Two of these, face to face, form a beak that enters the soil shut, opens, and leaves behind a plug 40 mm square and 38 mm high. Taking the pivots' level and the plane where the halves meet as datum, each half swings outward by 10° about a pivot 37 mm from that plane, hangs from two side plates that stand 71 mm apart, starts below the pivots round the end of a 60 mm square feed tube, which lies 12 mm below them, and reaches 170 mm down. The soil pushes up on the tip with 150 N and scours it; 144 are made a year.

The half has to be a wedge when shut and a clear passage when open. I fold a U from 1.5 mm stainless 304, which doesn't rust where the soil would scour a coating off. The steel is soft, though, so the tip will wear. Once the shut lips gape, the half is replaced, along with the side plates that are welded to it. The U is 71 mm wide at the top, to fit between the side plates, and clears the feed tube.

The front wall slopes inward by 12° to meet the other half. Opened by 10°, it hangs almost plumb, and the lips stand about 60 mm apart. The side walls narrow only a little, to about 51 mm inside, so a square plug keeps about 5 mm on each side.

The side walls stop 30 mm above the tip, where they would be slivers less than 8 mm deep. The front wall runs on as a spade that tapers to 24 mm and cuts into the soil. Each half stays 0.1 mm short of the meeting plane. The edges are broken in the tumbler, for the hands that clean the beak.

CAD program (FreeCAD, mm):

```python
"""Jaw shell. The front wall narrows the way most, the side walls only a little. It runs on below the side walls as a spade, whose lip meets the other jaw's.
Here z = 0 is the tip, 170 below the pivots' level, and y = 0 is the plane where the halves meet."""

import math

import FreeCAD as App
import Part
from FreeCAD import Vector

JAW_TOP = -10
JAW_TIP = -170
JAW_W = 71
SHELL_T = 1.5
JAW_THROAT = 50
JAW_LIP = 30
JAW_POINT = 24


def polygon(points):
    """A flat face with these corners."""
    return Part.Face(Part.makePolygon(points + points[:1]))


def half_pyramid(low, high, length, gap, spade, foot):
    """Half of a square funnel, folded in a U; low and high are its outer (half width, depth) at z = 0 and z = length.
    The side walls start at z = foot; spade is the right edge of the front wall below them, as (x, z)."""
    radius = 2 * SHELL_T
    run = Vector(high[0] - low[0], low[1] - high[1], length)  # along the folded edge
    n_side = Vector(length, 0, low[0] - high[0]).normalize()
    n_front = Vector(0, -length, low[1] - high[1]).normalize()
    centre = Vector(low[0], -low[1], 0) - (n_side + n_front) * (radius / (1 + n_side.dot(n_front)))

    def on_fold(normal, z):
        """The point of the rounded fold with this normal, at height z."""
        p = centre + normal * radius
        return p + run * ((z - p.z) / length)

    # front wall
    right = [Vector(x, -(low[1] + (high[1] - low[1]) * z / length), z) for x, z in spade]
    right += [on_fold(n_front, foot), on_fold(n_front, length)]
    left = [Vector(-p.x, p.y, p.z) for p in reversed(right)]
    front = polygon(right + left).extrude(n_front * -SHELL_T)

    # side wall
    back = [Vector(low[0] + (high[0] - low[0]) * z / length, -gap, z) for z in (length, foot)]
    wall = polygon([on_fold(n_side, foot), on_fold(n_side, length)] + back).extrude(n_side * -SHELL_T)

    # rounded fold, its ends square to the outer surface like those of the walls
    axis = n_side.cross(n_front)
    angle = math.degrees(n_side.getAngle(n_front))
    section = polygon([centre + run * t + n_side * r for t, r in (
        (0, radius - SHELL_T), (0, radius), (1.2, radius), (1.2, radius - SHELL_T))])
    fold = section.revolve(centre, axis, angle)

    steps = [i / 10 for i in range(-1, 12)]
    normals = [App.Rotation(axis, angle * f).multVec(n_side) for f in steps]
    rims = []
    for out in (1, -2):
        curve = Part.BSplineCurve()
        curve.interpolate(Points=[on_fold(n, foot) + n * out for n in normals], Parameters=steps)
        rims.append(curve.toShape())
    end = Part.makeRuledSurface(rims[0], rims[1])
    fold = fold.common(end.extrude(run * ((length - foot) / length)))

    sides = [wall, fold]
    sides += [s.mirror(Vector(0, 0, 0), Vector(1, 0, 0)) for s in sides]
    return front.multiFuse(sides).removeSplitter()


length, half = JAW_TOP - JAW_TIP, JAW_THROAT / 2
spade = [(JAW_POINT / 2, 0), (half - 2, JAW_LIP)]

result = half_pyramid((half, SHELL_T + 0.2), (JAW_W / 2, JAW_W / 2), length, 0.1, spade, JAW_LIP)
Part.show(result)
```
